A robot's plastic side cover needs supports in the middle of its span, standing on the aluminium wall behind it. The wall's outer face and the cover's inner face are 20 mm apart. A rubber pad, 20 mm in diameter and 2 mm thick, is glued inside the cover, and this part is bonded to the pad. From the other side an M5 x 12 screw comes through the 2 mm wall, so that the cover can be taken off. Heat moves the cover sideways and drags on the pad with about 70 N; a person may push with 50 N. Five go into each robot, 100 a year.

After the pad, 18 mm of the gap is left, and that is the post's length. It is turned from 6061-T6 bar, which doesn't rust in the cover's damp air and is quick to tap.

The flange is 20 mm in diameter, so it uses the whole pad for bonding, and 2.5 mm thick. Behind it the stem narrows to 12 mm.

The screw enters 10 mm after the wall. The thread is 12 mm deep, so the screw clamps before it runs out of thread. The hole stays blind, and the bonded face has no opening through which adhesive could reach the thread.

A sideways drag of 70 N tilts the post with 1.3 N m. On the 5.5 mm radius that the chamfer leaves flat at its foot, about 230 N of clamping force resists that, which an M5 screw gives easily.

The part in CadQuery (millimetres):

```python
"""Liner boss."""

import cadquery as cq

HALF_W = 275
WALL = 3
BOND_T = 2
TUBE = 20
SHEET = 2
RAIL_X = 240
RAIL_OUT = RAIL_X + TUBE / 2
BOSS_L = HALF_W - WALL - BOND_T - RAIL_OUT
LINER_BOSS_L = BOSS_L - SHEET
PITCH = {3: 0.5, 4: 0.7, 5: 0.8, 6: 1, 8: 1.25, 10: 1.5, 22: 1}
TAP_DRILL = {3: 2.5, 4: 3.3, 5: 4.2, 6: 5, 8: 6.8}


def tapped(d, depth):
    """The room of a blind tapped hole that runs up from z = 0."""
    core, floor = TAP_DRILL[d] / 2, depth + 3 * PITCH[d]
    return (
        cq.Workplane("XZ")
        .polyline([(0, 0), (0, floor + 0.6 * core), (core, floor), (core, depth), (d / 2, depth), (d / 2, 0)])
        .close()
        .revolve(360, (0, 0, 0), (0, 1, 0))
    )


def stud(length):
    """A post that is bonded to a cover by its flange, and takes an M5 screw at z = 0."""
    flange = cq.Workplane("XY", origin=(0, 0, length - 2.5)).circle(10).extrude(2.5)
    return (
        cq.Workplane("XY")
        .circle(6)
        .extrude(length)
        .faces("<Z")
        .edges()
        .chamfer(0.5)
        .union(flange)
    )


length = LINER_BOSS_L

result = stud(length).cut(tapped(5, 12))
```
